Twelve robot cables, 5 to 9 mm thick, rise through the middle of a turning joint and must not touch anything that moves or is greased. They need a fixed tube, fitted from below through a deck 18 thick with a 50 mm bore and four M5 threads on a 68 circle in its underside, which is the datum.

Above the deck the tube passes an O-ring for a 45 mm shaft at height 26, then gears with a 48 mm bore. A 45 mm lip seal turns round it between heights 129 and 137, at up to 175°/s. The turret's boss ends at height 141, and no grease may spill over into the cables. 300 a year are needed.

The tube is both a cable guard and the running track of a seal, so its outside must be round, smooth and true to its seat. Turning it from one bar lets the 45 mm track and the 50 mm pilot be cut in one chucking. Free-cutting steel machines cleanly, and blackening leaves the sizes alone.

The bore is 39, which the twelve cables fill to about 30%, so they can twist as the joint turns. This leaves a 3 mm wall. Outside, 1.5 mm remains to the gears.

The pilot is 17 long, 1 mm short of the deck's thickness. Below it, an 80 mm flange, 6 thick, takes the four M5 screws. The top ends at 142, 1 mm above the turret's boss. Both ends of the bore are chamfered, by 1 mm at the bottom and 0.5 mm at the top, so that the cables are not cut.

The top's outside edge needs more than a chamfer, because of the lip seal. The lip faces the grease below, so it meets the tube's end as the tube comes up. A 45 mm seal needs a slim lead-in that starts at 41.5 mm; a 1 mm chamfer would start at 43 mm, at 45°, and could fold or cut the lip. So the top 5 mm taper from 45 to 41.5 mm (19° a side), with rounded edges. The bore's upper chamfer is held to 0.5 mm, which leaves a rim of 0.75 mm before its outer edge is rounded. The taper ends at height 137, clear of the seal's track.

The part in OpenSCAD (millimetres):

```openscad
// Base cable tube.

$fn = 180;
eps = 0.01;

FIT = 0.02;
CLEARANCE = 5.5;  // M5

DECK = 200;  // the deck's top, from the robot's foot; the tube's own levels count from the deck's underside
DECK_UNDER = DECK - 18;
CABLE_TUBE = 45;
CABLE_TUBE_BORE = 39;
BASE_TUBE_SEAT = CABLE_TUBE + 5;
MOTOR_1_SEAT = 322;

CABLE_TUBE_TOP = MOTOR_1_SEAT + 2 - DECK_UNDER;
SEAL_ENTRY = 41.5;  // the top tapers to this diameter, to open the seal's lip
TAPER_LONG = 5;
TOP_CHAMFER = 0.5;  // the bore's chamfer at the top is small
TAPER_START = CABLE_TUBE_TOP - TAPER_LONG;
TAPER_ANGLE = atan((CABLE_TUBE - SEAL_ENTRY) / 2 / TAPER_LONG);

FLANGE = 80;
FLANGE_THICK = 6;
SEAT_TOP = DECK - DECK_UNDER - 1;
CHAMFER = 1;
TAPER_ROUND = 1;
TOP_ROUND = 0.5;
BOLT_CIRCLE = 68;

function arc(centre, r, start, end, steps = 12) =
    [for (k = [0:steps]) let (a = start + (end - start) * k / steps) centre + r * [cos(a), sin(a)]];

module base_tube() {
    flange = FLANGE / 2;
    fit = (BASE_TUBE_SEAT - FIT) / 2;
    tube = CABLE_TUBE / 2;
    bore = CABLE_TUBE_BORE / 2;

    rotate_extrude()
        polygon(concat(
            [
                [bore + CHAMFER, -FLANGE_THICK],
                [flange - CHAMFER, -FLANGE_THICK],
                [flange, -FLANGE_THICK + CHAMFER],
                [flange, -CHAMFER],
                [flange - CHAMFER, 0],
                [fit, 0],
                [fit, SEAT_TOP - CHAMFER],
                [fit - CHAMFER, SEAT_TOP],
                [tube, SEAT_TOP]
            ],
            // both edges of the taper are rounded
            arc([tube - TAPER_ROUND, TAPER_START - TAPER_ROUND * tan(TAPER_ANGLE / 2)],
                TAPER_ROUND, 0, TAPER_ANGLE),
            arc([SEAL_ENTRY / 2 - TOP_ROUND * tan((90 - TAPER_ANGLE) / 2), CABLE_TUBE_TOP - TOP_ROUND],
                TOP_ROUND, TAPER_ANGLE, 90),
            [
                [bore + TOP_CHAMFER, CABLE_TUBE_TOP],
                [bore, CABLE_TUBE_TOP - TOP_CHAMFER],
                [bore, -FLANGE_THICK + CHAMFER]
            ]
        ));
}

module base_tube_holes() {
    for (angle = [45:90:315])
        rotate([0, 0, angle])
            translate([BOLT_CIRCLE / 2, 0, -FLANGE_THICK - eps])
                cylinder(d = CLEARANCE, h = FLANGE_THICK + 2 * eps);
}

difference() {
    base_tube();
    base_tube_holes();
}
```
